A gripper's mounting disc does not match the robot's tool flange. An intermediate piece has to join the two.

From the flange's face, on the roll axis:

- Robot side: a Ø20 H7 bore 6 mm deep; four M5 threads on Ø31.5 at 45°, 135°, 225° and 315°; a Ø5 dowel at radius 15.75, 0°, standing 4 mm proud.
- Gripper side: a flat disc of Ø70 with a Ø12 pilot 3 mm long, and four M4 screws on Ø62 at 0°, 90°, 180° and 270° that come from the gripper's side.
- Torque about the axis: 12 N m at peak.
- Every millimetre of length costs wrist torque, so keep it under 8 mm between the two faces.
- The gripper must return to the same angle after removal.

200 a year.

Two bolt circles, Ø31.5 and Ø62, lie far enough apart for both to fit in one flat disc. It is Ø70 and 5 mm thick. The gripper's disc lies flat on it, so the M5 screws are countersunk; their seats take 2.85 mm and leave 2.15 mm of metal beneath. At 12 N m each carries 12 / 0.01575 / 4 = 190 N by friction.

A spigot 4 mm long with 0.03 mm of play centres the disc in the robot's bore. If the dowel sat in a round hole it would try to centre too, so it gets a slot: close in width, 0.8 mm longer along the radius. It then fixes only the angle.

That holds for this disc, but not for the gripper. The gripper's disc covers the M5 heads, so it comes off by its M4 screws. Their Ø4.5 clearance holes alone would not keep its angle: 0.25 mm at radius 31 lets it turn 0.5° either way, and it could also go back a quarter turn out. So a second dowel, 4 x 8, sits in a Ø4 H7 hole through this disc at radius 28, 315°, pressed in flush with the robot side. The 3 mm that stand proud need a slot in the gripper's disc, which is asked of that disc's designer: 4.03 mm wide, 4.8 mm long along the radius and 4 mm deep. Its play of 0.03 mm, and as much at the pilot, leave 0.06° either way. Without the slot the gripper's disc would not lie flat, so the two go together.

The Ø12 bore runs right through and receives the gripper's pilot. The M4 threads use the full 5 mm.

Aluminium 6061-T6 keeps the mass at the wrist low. The disc is turned, and the holes and slot are cut on the mill.

CAD program (CadQuery, mm):

```python
"""Adapter disc. Z is the roll axis and points to the gripper; the robot flange's face lies at z = 85 (WRIST_LENGTH)."""

import cadquery as cq

WRIST_LENGTH = 85
PLAY = 0.03
LEAD_IN = 0.5
SLOT_TRAVEL = 0.8  # beside a spigot, a dowel's slot is so much longer than wide, along the radius
CLEARANCE = {3: 3.4, 3.5: 3.9, 4: 4.5, 5: 5.5, 6: 6.6, 8: 9}
SUNK_HEAD = {3: 6.72, 5: 11.2}
FLANGE_PCD = 31.5
FLANGE_BORE = (20, 6)
FLANGE_PIN = (5, 7)
DISC_D = 70
ADAPTER_T = 5
DISC_PCD = 62
DISC_PILOT = (12, 3)
DISC_DOWEL = (4, 28, 315)  # it clocks the gripper's disc: diameter, radius and angle
ADAPTER_SPIGOT = 4
MOUNT_AT = WRIST_LENGTH + ADAPTER_T


def dowel_slot():
    """The spigot centres the adapter; the tool flange's dowel only clocks it"""
    width = FLANGE_PIN[0] + PLAY
    return (
        cq.Workplane("XY", origin=(FLANGE_PCD / 2, 0, WRIST_LENGTH - 0.5))
        .slot2D(SLOT_TRAVEL + width, width)
        .extrude(ADAPTER_T + 1)
    )


spigot = (
    cq.Workplane("XY", origin=(0, 0, WRIST_LENGTH - ADAPTER_SPIGOT))
    .circle((FLANGE_BORE[0] - PLAY) / 2)
    .extrude(ADAPTER_SPIGOT)
    .faces("<Z")
    .chamfer(LEAD_IN)
)

part = (
    cq.Workplane("XY", origin=(0, 0, WRIST_LENGTH))
    .circle(DISC_D / 2)
    .extrude(ADAPTER_T)
    .edges("%CIRCLE")
    .chamfer(0.3)
    .union(spigot)
    .faces(">Z")
    .workplane(origin=(0, 0, MOUNT_AT))
    .hole(DISC_PILOT[0])
    .faces(">Z")
    .edges(cq.selectors.RadiusNthSelector(0))
    .chamfer(LEAD_IN)
    .cut(dowel_slot())
)

result = (
    part.faces(">Z")
    .workplane(origin=(0, 0, MOUNT_AT))
    .polarArray(FLANGE_PCD / 2, 45, 360, 4)
    .cskHole(CLEARANCE[5], SUNK_HEAD[5], 90)
    .faces(">Z")
    .workplane(origin=(0, 0, MOUNT_AT))
    .polarArray(DISC_PCD / 2, 0, 360, 4)
    .hole(4)
    .faces(">Z")
    .workplane(origin=(0, 0, MOUNT_AT))
    .polarArray(DISC_DOWEL[1], DISC_DOWEL[2], 360, 1)
    .hole(DISC_DOWEL[0])
)
```
